Design the shaft that turns a lift chain's sprocket inside a 150 mm wide mast. Positions run along the shaft from the chain's plane.

- Sprocket: 20 mm bore, 6 mm keyway, hub from -3.6 to 24.4.
- Worm gearbox: hollow shaft with 20 mm bore and 6 mm keyway, from 92 to 170. Before it, from 78 to 92, lies a 27 mm hole.
- Flange bearing on the far wall: 20 mm bore, inner ring from -89 to -120, held by its own grub screw.
- Take the supports as 102 mm to each side of the chain.
- Chain pull: 824 N in use, 1,900 N at the motor's peak, on a radius of 34.6 mm.
- The gearbox, with the shaft in it, is pushed in from its own side, through the sprocket; the bearing goes on last.
- 300 a year.

The bores fix 20 mm at three places, and the way of fitting decides the rest: from the sprocket to the far end, nothing may be thicker than the sprocket's bore. So the shaft has one collar, 25 mm across, between hub and hollow shaft. It keeps the two apart and passes the 27 mm hole.

At peak, bending is 1,900 N x 51 mm = 97 N m. With the keyway cut, that gives 151 MPa; with 66 N m of torque, about 170 MPa in all. C45 yields at some 340 MPa.

Two key seats, 28 mm long for the sprocket and 40 mm for the gearbox, lie in line, so one milling set-up cuts both. The shorter key bears 6.6 kN on 55 mm², or 120 MPa.

An M8 thread in the gearbox end takes a screw and washer that hold the shaft in. It is turned from bar, 291.5 mm long, and zinc plated.

The model, in OpenSCAD:

```openscad
// Sprocket shaft. z is measured from the chain's plane. Its collar lies between the sprocket and the gearbox's hollow shaft, and its far end runs in a bearing of its own.

$fn = 96;

HEAVY = 8;
THICK = 12;
COARSE_M8 = 1.25;  // thread pitch
KEY_W = 6;
SPROCKET_KEY_L = 28;
AXLE_KEY_L = 40;
KEY_SEAT = 3.5;
SHAFT = 20;
COLLAR = 25;
LEAD_IN = 0.5;
MAST_X = 75;
// from the chain's plane
SPROCKET_HUB = [-3.6, 24.4];
SPROCKET_KEY_X = 9;
GEARBOX_X = [MAST_X + HEAVY + 9, MAST_X + HEAVY + 87];

start = -MAST_X - THICK - 35;
collar = SPROCKET_HUB[1];
x0 = GEARBOX_X[0];
x1 = GEARBOX_X[1];
end = x1 - 0.5;
eps = 0.01;

// Blind tapped hole down from the origin, drilled three pitches and more past the thread.
module tapped(d, pitch, depth) {
    drilled = depth + ceil(3 * pitch);
    translate([0, 0, -depth])
        cylinder(d = d, h = depth + eps);
    translate([0, 0, -drilled])
        cylinder(d = d - pitch, h = drilled + eps);
}

// The turned piece about z; edges that stand out are broken.
module turned() {
    r = SHAFT / 2;
    rc = COLLAR / 2;
    rotate_extrude()
        polygon([
            [0, start],
            [r - LEAD_IN, start],
            [r, start + LEAD_IN],
            [r, collar],
            [rc - LEAD_IN, collar],
            [rc, collar + LEAD_IN],
            [rc, x0 - LEAD_IN],
            [rc - LEAD_IN, x0],
            [r, x0],
            [r, end - LEAD_IN],
            [r - LEAD_IN, end],
            [0, end]
        ]);
}

// The seat of a round-ended key, centred at z, in the +y side of a 20 mm shaft.
module shaft_keyway(z, length) {
    half = (length - KEY_W) / 2;
    translate([0, SHAFT / 2 - KEY_SEAT, z])
        rotate([-90, 0, 0])
            linear_extrude(KEY_W)
                hull()
                    for (y = [-half, half])
                        translate([0, y])
                            circle(d = KEY_W);
}

difference() {
    turned();
    shaft_keyway(SPROCKET_KEY_X, SPROCKET_KEY_L);
    shaft_keyway((x0 + x1) / 2, AXLE_KEY_L);
    translate([0, 0, end])
        tapped(8, COARSE_M8, 18);
}
```
